The foot joins a robot's steel mast to its turntable. Datum: the turning axis; angles from the mast's front, y to its left.

- Below: a 4.76 mm gear cover, which lies on the turntable's flat face, 550 mm across. The turntable has M16 threads at radius 250 mm at 20, 50, 130, 160, 200, 230, 310 and 340°, and 12 mm dowels at 35 and 215° on the same radius.
- Above: a welded mast, 279 mm wide, from 120 mm behind the axis to 126 mm ahead, with side ribs out to y = ±235 mm.
- A seal housing of 120 mm diameter and the cables pass up the middle.
- A motor stand, 165 mm square, stands on the gear cover at (0, 321).
- Two M10 × 1 grease nipples feed down at (238, 22) and (238, −30).
- Loads: 2.9 kNm tipping; 7 kNm about the axis when the mast runs into its end stop.
- The mast must stand square on the face. 100 a year.

Squareness decides how this part is made. Welding a mast to a plate pulls the plate out of flat, so it starts as 31.75 mm S235, plasma-cut, and its underside is faced only after welding and stress relief. It finishes at 28 mm.

The plate follows the 550 mm face below. A 150 mm hole clears the seal housing, and a 171 mm notch gives the motor stand 3 mm all round.

The bolts sit closer to the front and back than to the sides: their Σx² is 0.324 m², their Σy² only 0.176 m². Tipping in the worst direction therefore adds 2.9 × √((0.161 / 0.324)² + (0.192 / 0.176)²) = 3.5 kN to the most loaded bolt, one of those at 50° from the front or back. Running into the end stop asks 7 / (8 × 0.25) = 3.5 kN of shear per bolt. Both are small for M16. The heads are sunk 14 mm, which leaves 14 mm under them.

The dowels fix the position when the mast is taken off and put back. Their holes are widened from below, 5 mm deep, for the heads of two clamping screws. The nipples screw straight into the plate.

The model, in CadQuery:

```python
"""Mast foot. Its underside is faced after welding, square to the seats milled in the mast's front for the lift's guides."""

from math import cos, radians, sin
import cadquery as cq

CLEAR = {3: 3.4, 4: 4.5, 5: 5.5, 6: 6.6, 8: 9, 10: 11, 12: 13.5, 16: 17.5, 20: 22}
COUNTERBORE = {4: 8, 5: 10, 6: 11, 8: 14, 10: 18, 12: 20, 16: 26}
TABLE_R = 275
SLEW_MODULE, SLEW_PINION_TEETH, IDLER_TEETH, WHEEL_TEETH = 3, 20, 57, 80
IDLER_Y = SLEW_MODULE * (WHEEL_TEETH + IDLER_TEETH) / 2
SLEW_MOTOR_Y = IDLER_Y + SLEW_MODULE * (IDLER_TEETH + SLEW_PINION_TEETH) / 2
STOOL_FOOT = 165
STOOL_CORNER = 10
FOOT_BOLT_R, FOOT_BOLT_ANGLES, FOOT_SINK, FOOT_HOLE_D = 250, (20, 50, 130, 160, 200, 230, 310, 340), 14, 150
FOOT_T = 28
FOOT_DOWEL = (12, 50)
FOOT_DOWEL_ANGLES = (35, 215)
FOOT_RECESS = (18, 5)
NIPPLES = ((238, 22), (238, -30))


def polar(radius, angle):
    return radius * cos(radians(angle)), radius * sin(radians(angle))


FOOT_BOLTS, FOOT_DOWELS = ([polar(FOOT_BOLT_R, a) for a in angles] for angles in (FOOT_BOLT_ANGLES, FOOT_DOWEL_ANGLES))

stool = (
    cq.Workplane("XY")
    .center(0, SLEW_MOTOR_Y)
    .rect(STOOL_FOOT + 6, STOOL_FOOT + 6)
    .extrude(FOOT_T)
    .edges("|Z")
    .fillet(STOOL_CORNER + 3)
)

foot = (
    cq.Workplane("XY")
    .circle(TABLE_R)
    .circle(FOOT_HOLE_D / 2)
    .extrude(FOOT_T)
    .cut(stool)
    .faces(">Z")
    .workplane(origin=(0, 0, 0))
    .pushPoints(FOOT_BOLTS)
    .cboreHole(CLEAR[16], COUNTERBORE[16], FOOT_SINK)
    .pushPoints(FOOT_DOWELS)
    .hole(FOOT_DOWEL[0])
    .pushPoints(NIPPLES)
    .hole(10)
)

# for the heads of two clamping screws
recesses = cq.Workplane("XY").pushPoints(FOOT_DOWELS).circle(FOOT_RECESS[0] / 2).extrude(FOOT_RECESS[1])

result = foot.cut(recesses)
```
